Design the floor of a low lifting vehicle's frame, 24 a year, for dry factories. From its centre, x forward, in mm: four lift-screw housings and a gearbox centre on 36 spigots at (±96, ±200) and (−178, −55). Corner posts bolt on with M6 at (±240, ±240). Castors swing in 110 circles at (±195, ±184). On each side a wheel drive, 80 wide from y 6 to 136 and 125 wide on to 206, must slide 6.5 outward and drop through. Pivot lugs with 16 x 10 tabs stand at x ±138, in front at y ±109.5 and ±236.5, behind at y ±125.5 and ±232.5. Bars 12 x 20 are welded underneath at y ±248. At worst, braking with 1,000 kg centred 75 ahead and 800 above the floor, each front screw presses down with 6 kN and each rear one pulls up with 1.1 kN, and pivots at x ±144 carry it. A floating bumper, its inner faces 292 from the centre, must stop after 25 fore and aft and 8 sideways. Scanners stand at (258, 259) and (−258, −259). Smaller parts come with hole lists, M3 to M10.

Almost everything bolts or welds to this one level, so it is a single flat plate: 12 mm S355, laser-cut, then drilled and tapped. At 24 a year no tooling pays.

The wells for the drives end 214 from the middle and leave a strip only 44 wide on each side. At the well it sees about 193 N m. With the bar beneath, that is about 72 MPa; the plate alone would reach 183.

The body is 516 square. Tabs on the flanks reach 284 and stop the bumper after 8 sideways; lips at front and rear reach 267 and stop it after 25. Two ears carry the scanners outside the square. The roots of tabs, lips and ears have a 3 mm radius and the wells' outer corners 6, because the load passes close by.

The five 36 mm seats are bored in one holding after welding, so that heat can't move the screws out of line.

The part in CadQuery (millimetres):

```python
"""Base plate."""

import math
import cadquery as cq

PANEL_T = 5
CORE = 250
POST_AT = 240
CLEAR = {3: 3.4, 4: 4.5, 5: 5.5, 6: 6.6, 8: 9, 10: 11}
LEAD_IN, TAB_PLAY = 0.5, 0.2
DOWEL_PRESS = 0.02
BASE, BASE_Z, BASE_T, BASE_FILLET = 258, 35, 12, 3
BASE_TOP = BASE_Z + BASE_T
TAB_W, TAB_TO, LIP_X, LIP_W, LIP_TO = 70, 284, 160, 34, 267  # the lips stop the bumper after 25 fore and aft, the tabs after 8 sideways
WELL_X, WHEEL_WELL_X, WHEEL_WELL_Y = 47, 64, (131, 214)  # each drive leaves downward with its wheel
BATTERY_WINDOW = (169, 58, 170)
CASTOR_X = 195
CASTOR_Y = 184
CASTOR_WINDOW = 55
SCANNER_EAR = (232, 269, 249, 283)
PLATE_Y = 136
ARM_T = 20
ARM_Y = PLATE_Y - ARM_T
PIVOT_X = 144
BOSS_L = 94
REAR_BOSS_Y = 132
FRONT, REAR = 1, -1
HUBS = {FRONT: (ARM_Y, PLATE_Y + BOSS_L), REAR: (REAR_BOSS_Y, REAR_BOSS_Y + BOSS_L)}  # the faces that the bushes' flanges lie on
LUG_T = 10
LUG_GAP = 1.5
LUG_TAB = (-6, 16, 10)
LUG_Y = {end: (inner - LUG_GAP - LUG_T, outer + LUG_GAP) for end, (inner, outer) in HUBS.items()}
LIMITER_X = 232
LIMITER_Y = 127
JACK_X, JACK_Y = 96, 200
HOUSING_PCD = 48
SPIGOT_D = 36
GUIDE_X = 232
GUIDE_Y = 228
GEARBOX_X = -178
GEARBOX_Y = -55
GEARBOX_HOLES = [(x, y) for x in (-30, 49) for y in (-30, 30)]
IDLER_X = -130
IDLER_SPAN = 52
TENSION_X, TENSION_TRAVEL, TENSION_SLOT = -142, 20, 12.2
T_NUT = 18
TRAY_ARM_X = 47
TRAY_ARM_Y = 232
BRIDGE_POSTS = [(side * 52, -72) for side in (1, -1)]
SWITCH_HOLE = 8.5
LOWER_SWITCHES = [(238, 100), (-238, 26)]
UPPER_SWITCH = (-70, 241)
SWITCH_PITCH = 28
CHANNEL_HOLES = [(side * LIP_X + x, -10) for side in (1, -1) for x in (-10, 10)]
CHANNEL_Y = -CORE - PANEL_T / 2
SCANNER_AT = (258, 259)
SCANNER_HOLES = [(-19, 17), (4, -1)]
CONTROL_X = 247
CONTROL_Y = -84
CONTROL_HOLES = [(x, -20) for x in (-14, 14)]
LIMIT_Y = -26
LIMIT_HOLES = [(x, -23) for x in (-6, 6)]
BATTERY_X = 134
BATTERY_SIZE = (148, 192, 108)
BATTERY_PLAY = 0.7
DOWEL_D = 6
BATTERY_KEY = (-34, 40)  # a recess in the pack takes the fifth dowel one way round only
STRAP_X = 105
STRAP_HOLE = 109.5
CONTACT_X = 232
CONTACT_Y = 40
INSULATOR_HOLE = 14
SHELF_POSTS = [(-202, -108), (-203, 8), (-118, -161), (-118, 161)]
EAR_L = 9
DUCT_X = -90
SERVO_DRIVE = ((54, 46, 32), [(DUCT_X, 101, BASE_TOP, 90), (DUCT_X, -101, BASE_TOP, 90), (-222, 76, BASE_TOP, 90)])
CONVERTER = ((50, 46, 28), [(-83, 39, BASE_TOP, 0)])
BUS_BLOCK = ((54, 44, 22), [(DUCT_X, -24, BASE_TOP, 90)])
WIRELESS = ((36, 24, 24), [(-232, -84, BASE_TOP, 90)])


def corners(x, y):
    return [(x, y), (-x, y), (-x, -y), (x, -y)]


def shifted(points, x, y):
    return [(x + u, y + v) for u, v in points]


def turned(points, quarters):
    """Points of the side at -y, carried round to other sides."""
    return [[(x, y), (-y, x), (-x, -y), (y, -x)][k] for k in quarters for x, y in points]


def both_sides(*points):
    """Points of the left side, then the same on the right."""
    return [(x, side * y) for side in (1, -1) for x, y in points]


def on_circle(pcd, angles):
    return [(pcd / 2 * math.cos(math.radians(a)), pcd / 2 * math.sin(math.radians(a))) for a in angles]


def ears(unit):
    (length, _, _), places = unit
    return [p for x, y, _, turn in places for p in shifted(on_circle(length + EAR_L, (turn, turn + 180)), x, y)]


DIAGONALS = (45, 135, 225, 315)
JACKS = corners(JACK_X, JACK_Y)
GUIDES = [(GUIDE_X, 0), (0, GUIDE_Y), (-GUIDE_X, 0), (0, -GUIDE_Y)]
POSTS = corners(POST_AT, POST_AT)
CASTORS = corners(CASTOR_X, CASTOR_Y)
HOUSING_HOLES = on_circle(HOUSING_PCD, DIAGONALS)
LIMITERS = [p for end in HUBS for p in both_sides((end * LIMITER_X, LIMITER_Y))]
BELLY_POSTS = [*corners(100, 125), *corners(25, 234), (-200, 60), (-188, -112)]
TOP_BUFFERS = both_sides((TRAY_ARM_X, TRAY_ARM_Y))
SWITCH_HOLES = on_circle(SWITCH_PITCH, (0, 180))
SWITCH_POSTS = both_sides(*shifted(SWITCH_HOLES, *UPPER_SWITCH))
CHANNEL_SCREWS, HANGER_SCREWS = (turned(shifted(CHANNEL_HOLES, 0, CHANNEL_Y), quarters) for quarters in ((1, 3), (0, 2)))
CONTROL_SCREWS = shifted(turned(CONTROL_HOLES, [3]), CONTROL_X, CONTROL_Y)
SCANNER_SCREWS = turned(shifted(SCANNER_HOLES, *SCANNER_AT), (0, 2))
LIMIT_SCREWS = shifted(LIMIT_HOLES, -GUIDE_X, LIMIT_Y)
STRAP_SCREWS = [(STRAP_X, side * STRAP_HOLE) for side in (1, -1)]
DOWELS = shifted([*corners((BATTERY_SIZE[0] + DOWEL_D) / 2 + BATTERY_PLAY, 60), BATTERY_KEY], BATTERY_X, 0)
CONTACTS = [(CONTACT_X, side * CONTACT_Y) for side in (1, -1)]
HOUSING_SCREWS = [p for at in JACKS for p in shifted(HOUSING_HOLES, *at)]
GEARBOX_SCREWS = shifted(GEARBOX_HOLES, GEARBOX_X, GEARBOX_Y)
BASE_EARS = [p for unit in (SERVO_DRIVE, CONVERTER, BUS_BLOCK, WIRELESS) for p in ears(unit)]
IDLER = (IDLER_X, GEARBOX_Y + IDLER_SPAN)
TENSIONER_Y = GEARBOX_Y - IDLER_SPAN
BASE_TAPPED = {
    3: SWITCH_POSTS,
    4: [*BASE_EARS, *SHELF_POSTS, *BELLY_POSTS, *BRIDGE_POSTS, *TOP_BUFFERS, *CHANNEL_SCREWS, *HANGER_SCREWS, *LIMIT_SCREWS, *CONTROL_SCREWS],
    5: [*HOUSING_SCREWS, *STRAP_SCREWS],
    6: GEARBOX_SCREWS,
    8: GUIDES + LIMITERS,
    10: [IDLER],
}
BASE_BORES = [*JACKS, (GEARBOX_X, GEARBOX_Y)]


def rounded_plate(length, width, radius, x=0, y=0):
    """A plate of the base's thickness with round corners, centred on (x, y)."""
    return cq.Workplane("XY").rect(length, width).extrude(BASE_T).edges("|Z").fillet(radius).translate((x, y, 0))


def base_plate_blank():
    """What the laser cuts."""
    blank = rounded_plate(2 * BASE, 2 * BASE, 6).union(rounded_plate(TAB_W, 2 * TAB_TO, 4))
    lip = rounded_plate(LIP_W, 2 * LIP_TO, 2, LIP_X)
    for turn in (0, 90, 180, 270):
        blank = blank.union(lip.rotate((0, 0, 0), (0, 0, 1), turn))
    back, front, inner, outer = SCANNER_EAR
    ear = (
        cq.Workplane("XY")
        .polyline([(back, inner), (front, inner), (front, outer), (back, outer)])
        .close()
        .extrude(BASE_T)
        .edges("|Z and >X and <Y")
        .fillet(2)
        .edges("|Z and >Y")
        .fillet(4)
    )
    for turn in (0, 180):
        blank = blank.union(ear.rotate((0, 0, 0), (0, 0, 1), turn))
    blank = blank.cut(cq.Workplane("XY").rect(2 * WELL_X, 2 * WHEEL_WELL_Y[1] - 20).extrude(BASE_T))
    for side in (1, -1):
        blank = blank.cut(rounded_plate(2 * WHEEL_WELL_X, WHEEL_WELL_Y[1] - WHEEL_WELL_Y[0], 6, 0, side * sum(WHEEL_WELL_Y) / 2))

    # the roots of tabs, lips and ears, and the corners of the wells
    sharp = [*corners(TAB_W // 2, BASE), *corners(WELL_X, WHEEL_WELL_Y[0])]
    for x in (LIP_X - LIP_W // 2, LIP_X + LIP_W // 2):
        sharp += [*corners(x, BASE), *corners(BASE, x)]
    sharp += turned([(BASE, inner), (back, BASE)], (0, 2))
    blank = (
        blank.edges("|Z")
        .filter(lambda e: any(math.dist((e.Center().x, e.Center().y), p) < 0.01 for p in sharp))
        .fillet(BASE_FILLET)
    )

    lug_slots = both_sides(*[(end * (PIVOT_X + LUG_TAB[0]), y + LUG_T / 2) for end in HUBS for y in LUG_Y[end]])
    return (
        blank.faces(">Z")
        .workplane(origin=(0, 0, BASE_T))
        .pushPoints(CASTORS)
        .hole(2 * CASTOR_WINDOW)
        .pushPoints(lug_slots)
        .rect(LUG_TAB[1] + TAB_PLAY, LUG_T + TAB_PLAY)
        .cutBlind(-BASE_T)
        .cut(rounded_plate(*BATTERY_WINDOW[1:], 12, BATTERY_WINDOW[0]))
        .cut(rounded_plate(TENSION_TRAVEL + T_NUT + 2, TENSION_SLOT, 1, TENSION_X, TENSIONER_Y))
        .pushPoints(CONTACTS)
        .hole(INSULATOR_HOLE)
    )


plate = (
    base_plate_blank()
    .faces(">Z")
    .workplane(origin=(0, 0, BASE_T))
    .pushPoints(BASE_BORES)
    .cskHole(SPIGOT_D, SPIGOT_D + 2 * LEAD_IN, 90)
    .pushPoints(POSTS)
    .hole(CLEAR[6])
    .pushPoints(SCANNER_SCREWS)
    .hole(CLEAR[4])
    .pushPoints(LOWER_SWITCHES)
    .hole(SWITCH_HOLE)
    .pushPoints(DOWELS)
    .hole(DOWEL_D - DOWEL_PRESS)
)
for d, points in BASE_TAPPED.items():
    plate = plate.pushPoints(points).hole(d)

result = plate
```
